Two taper roller bearings stand back to back on a gearbox's output shaft. This part takes up the gap between the lower bearing's inner ring and the circlip that holds it, and so sets the preload.

1. The shaft journal is 25.015 mm.
2. The inner ring's back face is the datum, and is 36 mm across.
3. The circlip, a DIN 471 of 25 x 1.2 mm, lies about 1 mm from that face. The gap differs a little from one gearbox to the next.
4. The pair must end up with 0.02 mm of preload.
5. It passes a thrust of up to 1.6 kN from the ring to the clip.
6. It turns with the shaft, in grease, at up to 1,000 rpm.
7. 30,000 are needed a year.

Tolerances of the shaft, the housing and two bearings all end up in this one gap, so a fixed thickness can't hold 0.02 mm of preload. The spacer is therefore a plain ring, bored and parted from C45 tube at 1.4 mm, which leaves stock for grinding. Both faces are then ground until it is 0.02 mm thicker than the gap measured in its own gearbox, with the play taken out of the bearings. That makes it nominally 1 mm thick. Grinding both also keeps them parallel, so the inner ring isn't tilted.

The bore is 25.1 mm and slips over the journal with under 0.1 mm to spare. The outside is 31 mm. That backs the circlip's ring, which reaches about 15 mm from the axis apart from its lugs, and stays well inside the bearing's 36 mm face. With roughly 25.1 to 28 mm in contact, 1.6 kN over 120 mm² is about 13 MPa, so the steel needs no hardening.

The part in CadQuery (millimetres):

```python
"""Bearing spacer. The circlip's side is at z = 0, the inner ring's back face at z = 1."""

import cadquery as cq

OUT_BEARING = (25, 47, 15)
SPACER_D, SPACER_T = 31, 1  # the spacer is ground to suit, for 0.02 of preload

result = (
    cq.Workplane("XY")
    .circle(SPACER_D / 2)
    .circle((OUT_BEARING[0] + 0.1) / 2)
    .extrude(SPACER_T)
)
```
